- Joins a robot's wrist to the nose of its forearm and holds the case of the first wrist reducer.
- Datum: the nose's face, z toward the wrist.
- Nose: 246 mm across, pilot bore 190 mm × 10 deep, sixteen M8 threads on a 226 mm circle, 8 mm pin at 109 mm radius.
- Reducer: flange 210 mm, seated at z = 117 mm; spigot 174 mm reaching 62 mm back; sixteen M8 screws on a 192 mm circle.
- Shafts along the axis: 52 mm over all.
- A gauge arm sits on a flat 106 mm from the axis, with two M6 screws 16 mm apart, at z = 106 mm.
- Load: 2.3 kN m bending at rest, 3 kN m twist at peak.
- Must pass a 400 mm round opening. Low mass matters. The wrist comes off for repair as a unit. Inspection of the inside is wanted.
- 1,500 a year.

The housing is a short ring that steps from the forearm's 246 mm to the reducer. It is sand cast in A356 for low mass, heat-treated to T6 and turned all over, so its spigot and its bore run true to each other.

The sixteen nose screws stand on the 226 mm circle, just outside the reducer's 210 mm flange. A key reaches them with the reducer in place, so the wrist comes off whole. Their seats lie at z = 60 mm; that long grip lets the screws stretch and keep their tension. Each head needs a hardened washer, 15 mm across and 1.6 mm thick: at 22 kN a bare head would press 320 N/mm² into the seat, too much for this metal, and the washer brings that down to 195 N/mm². At 22 kN each, friction holds 16 × 22 × 0.12 × 0.113 = 4.8 kN m against the 3 kN m twist.

In front of the seats the outside tapers to 214 mm. Inside, a 166 mm bore opens to 174 mm for the spigot. The reducer's threads are 23 mm deep, nearly three diameters, because the metal is soft.

A milled flat takes the gauge arm, and a plugged M16x1.5 hole serves inspection. The arm's two M6 holes are drilled only 16 mm deep and threaded 14 mm with a bottoming tap. Drilled 18 mm deep, they would leave 1.4 mm to the 174 mm bore, and the drill's point, 1.5 mm long, would break through. At 16 mm, nearly 2 mm is left under the point.

The model, in CadQuery:

```python
"""Wrist housing."""

import math
import cadquery as cq

SLIP = 0.04
PITCH = {6: 1, 8: 1.25}
CLEAR = {8: 9}


def spigot_seat(d):
    """The middle of H7."""
    return round(d + 0.0015 * math.sqrt(d), 2)


def tapped(places, d, depth, run=3):
    """Blind threads into the workplane, drilled run pitches beyond the thread."""
    core = places.circle((d - PITCH[d]) / 2).extrude(-depth - run * PITCH[d])
    thread = places.circle(d / 2).extrude(-depth)
    return core.union(thread)


A4_BODY, A4_BACK, A4_CASE_CIRCLE = 174, 62, 192
A4_FACE = 747
BRACKET_FOOT = 106
BRACKET_SCREWS = (-8, 8)
FLAT_CORNER = 11

ARM_NOSE = 630
NOSE_D = 246
NOSE_CIRCLE, NOSE_PILOT, NOSE_DOWEL = 226, 190, 109
HOUSING_LENGTH, HOUSING_SCREW_SEAT, HOUSING_PILOT_R = A4_FACE - ARM_NOSE, 60, (NOSE_PILOT - 3 * SLIP) / 2
HOUSING_PLUG = (NOSE_D / 2 - 6, 0, 36)
A4_BRACKET, HOUSING_FRONT_R = HOUSING_LENGTH - 11, BRACKET_FOOT + 1

HOUSING_OUTSIDE = [(HOUSING_PILOT_R - 1, -8), (HOUSING_PILOT_R, -7), (HOUSING_PILOT_R, 0), (NOSE_D / 2 - 1, 0), (NOSE_D / 2, 1), (NOSE_D / 2, 60),
                   (HOUSING_FRONT_R, 92), (HOUSING_FRONT_R, HOUSING_LENGTH - 1), (HOUSING_FRONT_R - 1, HOUSING_LENGTH)]
BORE_R, SEAT_R, SHOULDER = 166 / 2, spigot_seat(A4_BODY) / 2, HOUSING_LENGTH - A4_BACK - 2
HOUSING_INSIDE = [(BORE_R + 1, -8), (BORE_R, -7), (BORE_R, SHOULDER - 1), (BORE_R + 1, SHOULDER),
                  (SEAT_R, SHOULDER), (SEAT_R, HOUSING_LENGTH - 1), (SEAT_R + 1, HOUSING_LENGTH)]
blank = cq.Workplane("XZ").polyline(HOUSING_OUTSIDE + HOUSING_INSIDE[::-1]).close().revolve(360, (0, 0), (0, 1))

# gauge bracket seat
bracket_seat = (
    cq.Workplane("XY", origin=(0, BRACKET_FOOT, A4_BRACKET + 4))
    .box(44, 6, 36, centered=(True, False, True))
    .edges("|Y").fillet(FLAT_CORNER)
)

# A4 case screws
case_screws = tapped(
    cq.Workplane("XY", origin=(0, 0, HOUSING_LENGTH)).polarArray(A4_CASE_CIRCLE / 2, 11.25, 360, 16), 8, 23
)

# wrist screws
wrist_places = cq.Workplane("XY", origin=(0, 0, HOUSING_SCREW_SEAT)).polarArray(NOSE_CIRCLE / 2, 11.25, 360, 16)
wrist_holes = wrist_places.circle(CLEAR[8] / 2).extrude(-HOUSING_SCREW_SEAT)
wrist_heads = wrist_places.circle(16 / 2).extrude(HOUSING_LENGTH - HOUSING_SCREW_SEAT)

# inspection plug, M16x1.5
plug_hole = cq.Workplane("YZ", origin=HOUSING_PLUG).circle(16 / 2).extrude(-36)
plug_head = cq.Workplane("YZ", origin=HOUSING_PLUG).circle(30 / 2).extrude(8)

# bracket screws
bracket_screws = tapped(
    cq.Workplane(cq.Plane(origin=(0, BRACKET_FOOT, A4_BRACKET), xDir=(1, 0, 0), normal=(0, 1, 0)))
    .pushPoints([(x, 0) for x in BRACKET_SCREWS]),
    6, 14, run=2,  # bottoming tap: the drill's point stays clear of the bore
)

# dowel
dowel = cq.Workplane("XY", origin=(-NOSE_DOWEL, 0, 0)).circle(8.03 / 2).extrude(12)

result = (
    blank
    .cut(bracket_seat)
    .cut(case_screws)
    .cut(wrist_holes)
    .cut(wrist_heads)
    .cut(plug_hole)
    .cut(plug_head)
    .cut(bracket_screws)
    .cut(dowel)
)
```
